The upper shell of a toy's infrared handset, held in a child's two hands. Yearly need: 60,000.

Coordinates are in mm from the middle of the seam with the lower shell; y runs toward the edge that faces the toy.

- Key panel: symmetric, with corners at x 56, y -32; x 63, y -21; x 52, y 30, rounded to 4. Its face is at height 11.5. A flange 1.4 wider all round has its top at height 10, and posts in the lower shell press it upward.
- Infrared lamp: 5 mm, with a 5.8 mm collar, in the seam at x 0, pointing out at y 37, with its tip at y 42.3.
- Slide switch: body 8.6 x 4.4 x 4.7, in the seam at x 18, its knob reaching out at y 37. The knob is 2 square and moves 2 along x, 1 either way from x 18.
- The lower shell can be joined anywhere outside the panel.
- Handset within 180 x 100; this half no higher than 15.
- It will be dropped.

Two hands need something to hold beside the keys, so the outline widens to 155 x 92.5 mm, with grips either side of the panel. The shell is 12 mm high, ABS, with 2 mm walls and a bevelled upper edge.

The window follows the panel with 0.1 mm of clearance. The wall round it has its underside at height 10, so it catches the flange by 1.3 mm and the panel needs no screws. The panel's face ends 0.5 mm below the surface.

Lamp and switch lie in the seam. Each shell therefore has only half of each opening, which a straight pull can form, and ribs beside them keep both in place.

Four bosses for 2.6 mm screws stand near the corners, threaded from below so that the top stays clean. A lip 1.2 mm high keeps the seam aligned after a fall. The front of the grips, at y 44, stands 1.7 mm past the lamp's tip, so a fall on that edge lands on the grips; with their front at y 41.5 the tip would stand 0.8 mm past it and take the blow. The lower shell's designer is asked for the same outline, with its grips out to y 44 too. Shallow lines decorate the face.

The model, in FreeCAD:

```python
"""Remote top."""

import math
import FreeCAD as App
import Part
from FreeCAD import Vector

WALL = 2.0
LIP, LIP_HEIGHT, LIP_PLAY = 0.9, 1.2, 0.1
DRAFT = math.tan(math.radians(0.7))
REACH = 70  # beyond every wall
BODY_SCREW = (2.6, 8, 4.9, 2.1)
SPIGOT = 1.0
SLIDE_SWITCH = (8.6, 4.4, 4.7)
REMOTE = [(35, -38.5), (45, -48.5), (64, -48.5), (78, -34), (66, 11), (72, 27), (62, 44), (38, 44), (31, 37)]  # the grips' front stands past the lamp's tip, y 42.3
REMOTE_PANEL = [(56, -32), (63, -21), (52, 30)]
REMOTE_HALF = 12
REMOTE_SCREWS = [(65, -37), (61, 32)]
REMOTE_LINES = [[(8, -35.3), (34, -35.3)], [(60, -36), (68, -25), (62, 4)]]
REMOTE_EDGE = 37
REMOTE_SWITCH_X = 18


def both(points):
    """Each point and its mirror image across x = 0."""
    return [(way * x, y) for x, y in points for way in ((1, -1) if x else (1,))]


def whole(half):
    """A symmetric outline from its +x half."""
    return [*half, *((-x, y) for x, y in reversed(half) if x)]


def rectangle(width, height, centre=(0, 0)):
    return [(centre[0] + x * width / 2, centre[1] + y * height / 2) for x, y in ((-1, -1), (1, -1), (1, 1), (-1, 1))]


def polygon(points, z=0):
    corners = [Vector(x, y, z) for x, y in points]
    return Part.makePolygon(corners + corners[:1])


def outline(points, radius, grow=0, z=0):
    """A counter-clockwise polygon, grown all round, with rounded corners."""
    corners, spans = [Vector(x, y, z) for x, y in points], []
    for before, at, after in zip(corners[-1:] + corners, corners, corners[1:] + corners[:1]):
        a, b = (at - before).normalize(), (after - at).normalize()
        turn, out = math.atan2(a.cross(b).z, a.dot(b)), (a + b).cross(Vector(0, 0, 1)).normalize()
        tip = at + out * (grow / math.cos(turn / 2))
        fits = min(radius, 0.45 * min((at - before).Length, (after - at).Length) / abs(math.tan(turn / 2)))
        r = max(fits + grow * math.copysign(1, turn), 0.25)
        run = r * abs(math.tan(turn / 2))
        spans.append((tip - a * run, tip - out * math.copysign(r / math.cos(turn / 2) - r, turn), tip + b * run))
    edges = []
    for span, following in zip(spans, spans[1:] + spans[:1]):
        edges.append(Part.Arc(*span).toShape())
        edges.append(Part.LineSegment(span[2], following[0]).toShape())
    return Part.Wire(edges)


def stack(points, levels, radius):
    """A loft of one outline through levels (z, grown by)."""
    return Part.makeLoft([outline(points, radius, grow, z) for z, grow in levels], True, True)


def prism(wire, height):
    return Part.Face(wire).extrude(Vector(0, 0, height))


def hipped(centre, levels):
    """A loft of rectangles (z, width, height)."""
    return Part.makeLoft([polygon(rectangle(w, h, centre), z) for z, w, h in levels], True, True)


def post(at, radius, z0, z1, draft=DRAFT):
    """A round post from z0 to z1; it widens by the draft on the way."""
    return Part.makeCone(radius, radius + draft * (z1 - z0), z1 - z0, Vector(*at, z0))


def band(points, width):
    """The outline of a line of that width through the points."""
    line, sides = [Vector(*p, 0) for p in points], ([], [])
    for k, at in enumerate(line):
        a = (at - line[k - 1] if k else line[1] - at).normalize()
        b = (line[k + 1] - at if k < len(line) - 1 else at - line[k - 1]).normalize()
        out = (a + b).cross(Vector(0, 0, 1)) * (width / 2 / (1 + a.dot(b)))
        for edge, p in zip(sides, (at + out, at - out)):
            edge.append((p.x, p.y))
    return sides[0] + sides[1][::-1]


def threaded_boss(at, screw, tip, root):
    """The boss that a tapping screw cuts its thread into."""
    return post(at, screw[0], tip, root).cut(post(at, 0.42 * screw[0], tip, root, -DRAFT))


def remote_skin(inset):
    levels = [(0, -inset), (REMOTE_HALF - 3 - 0.4 * inset, -0.3 - inset), (REMOTE_HALF - inset, -3.3 - 0.4 * inset)]
    return stack(whole(REMOTE), levels, 6)


def remote_openings():
    """The lamp and the switch are trapped in the seam."""
    along_y = Vector(0, 1, 0)
    return [Part.makeCylinder(2.55, 4, Vector(0, REMOTE_EDGE - 3, 0), along_y),
            Part.makeCylinder(3.1, 1.7, Vector(0, REMOTE_EDGE - WALL - 1.4, 0), along_y),
            hipped((REMOTE_SWITCH_X, REMOTE_EDGE - 1), [(-2, 5.1, 4), (1.3, 4.9, 4)]),
            hipped((REMOTE_SWITCH_X, REMOTE_EDGE - WALL - SLIDE_SWITCH[2] / 2 + 0.25),
                   [(-2, SLIDE_SWITCH[0] + 0.2, SLIDE_SWITCH[2] + 0.2),
                    (SLIDE_SWITCH[1] / 2 + 0.05, SLIDE_SWITCH[0] + 0.1, SLIDE_SWITCH[2] + 0.1)])]


def remote_holders():
    """Ribs from the seam up into the roof, which widen by the draft."""
    more = 2 * DRAFT * REACH
    return [hipped((x, REMOTE_EDGE - (depth + 1) / 2), [(0, width, depth - 1), (REACH, width + more, depth - 1 + more)])
            for x, depth, width in ((0, WALL + 2.6, 1.5), *((REMOTE_SWITCH_X + way * SLIDE_SWITCH[0] / 2, 5, 3) for way in (1, -1)))]


def make_remote_top():
    window = prism(outline(whole(REMOTE_PANEL), 4, 0.1, REMOTE_HALF - WALL - 0.5), WALL + 1.5)
    lines = [prism(polygon(band([(way * x, y) for x, y in line], 0.8), REMOTE_HALF - 0.5), 1.5)
             for way in (1, -1) for line in REMOTE_LINES]
    room = remote_skin(WALL).cut(remote_holders())
    shell = remote_skin(0).cut(room).removeSplitter()
    shell = shell.cut([window, *lines, *remote_openings()]).removeSplitter()

    # the locating lip follows the seam and leaves out its openings
    seam = [f for f in shell.Faces if abs(f.CenterOfMass.z) < 1e-4]
    ring = Part.Face(outline(whole(REMOTE), 6, -LIP - LIP_PLAY)).cut(Part.Face(outline(whole(REMOTE), 6, -2 * LIP - LIP_PLAY)))
    standing = [piece.extrude(Vector(0, 0, -LIP_HEIGHT)) for f in seam for piece in ring.common(f).Faces]

    # the screw bosses stand from the roof to past the seam
    standing += [threaded_boss(at, BODY_SCREW, -SPIGOT, REMOTE_HALF - WALL) for at in both(REMOTE_SCREWS)]
    return shell.multiFuse(standing).removeSplitter()


result = make_remote_top()
Part.show(result)
```
